- A ring that carries the support bearing on one side of a robot's shoulder, round a motor that slides through it.
- Datum: the seat face in the arm's cast aluminium hub; outwards is plus.
- Hub: seat bore 126.5 mm, 4 mm deep, with a 112 mm hole in its floor. The floor is 8 mm thick and can be tapped.
- Motor: 110 mm in diameter; it must pass freely and not touch.
- Bearing: 114.3 × 127 × 6.35 mm, inner ring from 10 to 16.35 mm. Its outer ring floats, so there is no thrust.
- The fixed fork starts at 6 mm.
- Radial load: about 0.2 kN from weight, and an estimated 4 kN when the arm creeps on to its stop.
- Quantity: 1,500 a year.

Between a 110 mm motor and a 114.3 mm bearing there are 2.15 mm a side. With 0.3 mm of air round the motor, the ring's wall is just under 1.9 mm. A pressed-on bearing ring and 4 kN want steel there, so I turn it from C45.

A flange 3 mm thick fits the hub's bore and takes the radial load by its rim, not by screws. Twelve M3 screws on a 120.5 mm circle hold it down. Larger heads would cut into the thin wall: the pockets for these already leave about 2 mm.

The bearing stops against a shoulder 1.2 mm high at 10 mm, and the seat runs on to 17.5 mm. Flange rim and bearing seat are ground, since together they set the shoulder's axis.

The model, in OpenSCAD:

```openscad
// A2 trunnion.

$fn = 96;

eps = 0.01;

CLEAR = 3.4;
LEAD_IN = 0.5;
TIGHT = 0.02;

MOTOR_OD = 110;
A2_BEARING = [114.3, 127, 6.35];

EAR_IN = 52;
HUB_HALF = 50;
SLEEVE_SEAT = HUB_HALF - 4;
SLEEVE_FLANGE_D = 126.5;
SLEEVE_FLANGE_T = 3;
SLEEVE_RING_PCD = 120.5;
SLEEVE_RING_COUNT = 12;
SCREW_HEAD_D = 6;
TAIL_PLAY = 0.02;

SLEEVE_SHOULDER = EAR_IN + 4 - SLEEVE_SEAT;
SLEEVE_L = SLEEVE_SHOULDER + 7.5;

module spots_of(pcd, count) {
    for (k = [0 : count - 1])
        rotate([0, 0, (k + 0.5) * 360 / count])
            translate([pcd / 2, 0, 0])
                children();
}

module sleeve_profile() {
    pilot = (SLEEVE_FLANGE_D - TAIL_PLAY) / 2;
    seat = (A2_BEARING[0] + TIGHT) / 2;
    bore = MOTOR_OD / 2 + 0.3;
    c = 0.3;

    polygon([
        [pilot - c, 0],
        [pilot, c],
        [pilot, SLEEVE_FLANGE_T],
        [seat + 1.2, SLEEVE_FLANGE_T],
        [seat + 1.2, SLEEVE_SHOULDER],
        [seat, SLEEVE_SHOULDER],
        [seat, SLEEVE_L - LEAD_IN],
        [seat - LEAD_IN, SLEEVE_L],
        [bore + LEAD_IN, SLEEVE_L],
        [bore, SLEEVE_L - LEAD_IN],
        [bore, LEAD_IN],
        [bore + LEAD_IN, 0]
    ]);
}

module sleeve_cuts() {
    spots_of(SLEEVE_RING_PCD, SLEEVE_RING_COUNT) {
        // screw heads
        translate([0, 0, SLEEVE_FLANGE_T])
            cylinder(d = SCREW_HEAD_D, h = SLEEVE_SHOULDER - SLEEVE_FLANGE_T + eps);
        // screws
        translate([0, 0, -1])
            cylinder(d = CLEAR, h = SLEEVE_FLANGE_T + 2);
    }
}

module sleeve() {
    difference() {
        rotate_extrude($fn = 360) sleeve_profile();
        sleeve_cuts();
    }
}

sleeve();
```
